Motor electronics in the tail of an underwater vehicle sit in an aluminium box full of oil. The crew must be able to look in and see water or air bubbles without opening it. Design the lid; 12 a year.

- Box: 166 x 106 mm outside, corner radius 6, opening 134 x 74. A 1.8 mm O-ring lies in its rim, on a 140 x 80 line.
- Fourteen M3 threads in the rim: five along each long side, 153 mm from first to last, in rows 93 mm apart; and two more across each end, evenly spaced.
- A steel bleed fitting with an M10 stem, O-ring flange and nut goes through the lid, 54 mm from the middle lengthwise and 24 across.
- The oil stands 30 kPa above the sea, at any depth. It is filled in under vacuum, ashore, when the air presses on the lid with up to 100 kPa.
- Temperature changes by 25 K; salt water outside, oil inside.

To see in, the lid has to be clear all over the opening. Acrylic is clear enough, but cracks from stress at its edges and holes, so the whole design avoids stress there. I use cast sheet, drilled and milled, then annealed at 80 °C and cooled slowly, because cutting leaves stress too.

At sea the load is only 30 kPa. Over the 80 mm between seals, an 8 mm plate bends to about 2 MPa (0.75 × 0.03 × 80² / 8²), and to a few times that beside the bleed hole, which acrylic can bear for years. Filling loads it more: 100 kPa presses it onto the rim, and over the 74 mm opening it bends to about 6 MPa (0.75 × 0.1 × 74² / 8²), and to three times that, 19 MPa, at most beside the bleed hole. Where the sheet is 1 mm too thin, all these stresses are 1.3 times as high (8² / 7²), and the highest is 25 MPa. Acrylic breaks at about 70, so it bears this for as long as the filling takes.

No thread is cut in it and no screw head bears on it. The fourteen holes are 4.8 mm, for flanged steel sleeves of 4.2 mm that take the M3 screws' preload. Cast sheet of 8 mm can be 1 mm thicker or thinner, and the O-ring in its 1.4 mm groove is squeezed by only 0.4. So measure each lid, and cut its sleeves to that thickness under the flange, with 0.1 mm over at most. The gap of 0.3 mm all round also covers growth: over 153 mm, acrylic grows about 0.2 mm more than the box in 25 K, or 0.1 at each end.

The bleed fitting passes through a plain 10.5 mm hole. The outline matches the box, and the seal's groove is in the box, so the underside stays flat.

CAD program (CadQuery, mm):

```python
"""Driver lid."""

import cadquery as cq

SIDES = (1, -1)
BOX_SIZE = (166, 106, 56)
BOX_LID = 8
BOX_BOLTS = (76.5, 46.5)
BOX_BLEED = (-54, 24)
LID_HOLE = 4.8
BLEED_SEAT = (10, 16, 2)


def border(x, y, along, across):
    """Screws round a lid: so many along each side, and so many more across each end."""
    return [(-x + 2 * x * k / (along - 1), j * y) for k in range(along) for j in SIDES] + [
        (i * x, -y + 2 * y * k / (across + 1)) for k in range(1, across + 1) for i in SIDES]


BOX_SCREWS = border(*BOX_BOLTS, 5, 2)


def make_driver_lid():
    """Of cast sheet, milled and then annealed, which leaves little stress in its edges. It is drawn in place: z = 0 is the box's underside."""
    top = cq.Plane(origin=(0, 0, BOX_SIZE[2] + BOX_LID))
    return (
        cq.Workplane("XY", origin=(0, 0, BOX_SIZE[2]))
        .rect(*BOX_SIZE[:2])
        .extrude(BOX_LID)
        .edges("|Z")
        .fillet(6)
        .copyWorkplane(cq.Workplane(top))
        .pushPoints(BOX_SCREWS)
        .hole(LID_HOLE)
        .copyWorkplane(cq.Workplane(top))
        .pushPoints([BOX_BLEED])
        .hole(BLEED_SEAT[0] + 0.5)
    )


result = make_driver_lid()
```
